A ceiling-hung X-ray arc is guided sideways by small rollers that run on the floor of a groove in each of its two sides. The arc is 6061 aluminium, too soft to run on. Design the running surface. Radii are from the arc's centre.

- Groove centred on R1325, with a mouth from R1305 to R1345. The arc spans 148°, and a stop post at each end takes up the last 26 mm.
- Depth between the groove's floor and the roller tracks above its edges: 2.3 mm in all.
- Steel rollers, 20 mm in diameter and 12 mm wide, run centred on R1325 with up to 2.3 kN each.
- An encoder tape 10 mm wide is stuck on at R1337.
- The assembly jig locates each piece by two pins of 10 mm.
- The maker's finishing baths take 2 m.
- Two grooves per arc, 150 arcs a year.

At 2.3 kN the roller presses with about 600 MPa. Aluminium 6061-T6 begins to yield at about 460 MPa in such a contact, 7075-T6 at about 840. So the strip is 7075, hard anodised against wear, and 2 mm thick to fit under the tracks with its adhesive.

It is 39 mm wide and passes the 40 mm mouth. Cut flat by laser to the curve, it needs no bending. One piece for the whole groove would be about 2.6 m across its ends, too long for the bath. Two equal lengths of 72.7° measure about 1.6 m. The outer ends stop 30 mm short of the arc's ends, 4 mm clear of the stop posts.

The jig's pins take the strip 130 mm from its ends at R1313, by a hole of 10.2 mm and by a slot 10.2 mm wide and 11.2 mm long that points at the hole. Two holes of the pins' own 10 mm would not go over both pins: hard anodising narrows them by about 0.05 mm, and a laser does not hold their distance of 1.34 m that closely. The hole clears the rollers' path by 0.9 mm and the slot by 0.6 mm, and the encoder tape lies on the other side.

The part in CadQuery (millimetres):

```python
"""Ceiling groove strip. The bonding jig's pins take it by a hole near one end and a slot near the other."""

import math
import cadquery as cq


def polar(r, angle):
    return (r * math.cos(math.radians(angle)), r * math.sin(math.radians(angle)))


ARC_R = {"A": 970, "B": 1325}
ARC_SPAN = {"A": (-168, -24), "B": (-14, 134)}
LINER_T = 2
STRIP_LENGTHS = {"A": 1, "B": 2}
GROOVE_MOUTH = 40
STRIP_HOLE = (10.2, 130)  # diameter, for a pin of 10, and distance from the end
STRIP_STROKE = 1  # by which the second hole is drawn out to a slot
SCALE_OUT = 12


def short_of_ends(plane, by):
    step = math.degrees(by / ARC_R[plane])
    return ARC_SPAN[plane][0] + step, ARC_SPAN[plane][1] - step


def strip_span(plane):
    """The floor of the groove is laid in lengths that the anodising bath takes."""
    start, end = short_of_ends(plane, 30)
    return start, (end - start) / STRIP_LENGTHS[plane]


def groove_strip(plane):
    """The hard-anodised floor of the groove, on which the side rollers run."""
    (start, each), wide = strip_span(plane), GROOVE_MOUTH / 2 - 0.5
    end = start + each - 0.01
    middle = (start + end) / 2
    inner, outer = ARC_R[plane] - wide, ARC_R[plane] + wide
    return (
        cq.Workplane("XY")
        .moveTo(*polar(inner, start))
        .lineTo(*polar(outer, start))
        .threePointArc(polar(outer, middle), polar(outer, end))
        .lineTo(*polar(inner, end))
        .threePointArc(polar(inner, middle), polar(inner, start))
        .close()
        .extrude(LINER_T)
    )


(start, each), step = strip_span("B"), math.degrees(STRIP_HOLE[1] / ARC_R["B"])

hole = (
    cq.Workplane("XY")
    .pushPoints([polar(ARC_R["B"] - SCALE_OUT, start + step)])
    .circle(STRIP_HOLE[0] / 2)
    .extrude(LINER_T)
)

# The slot points at the hole
slot = (
    cq.Workplane("XY")
    .pushPoints([polar(ARC_R["B"] - SCALE_OUT, start + each - step)])
    .slot2D(STRIP_STROKE + STRIP_HOLE[0], STRIP_HOLE[0], start + each / 2 + 90)
    .extrude(LINER_T)
)

result = groove_strip("B").cut(hole).cut(slot)
```
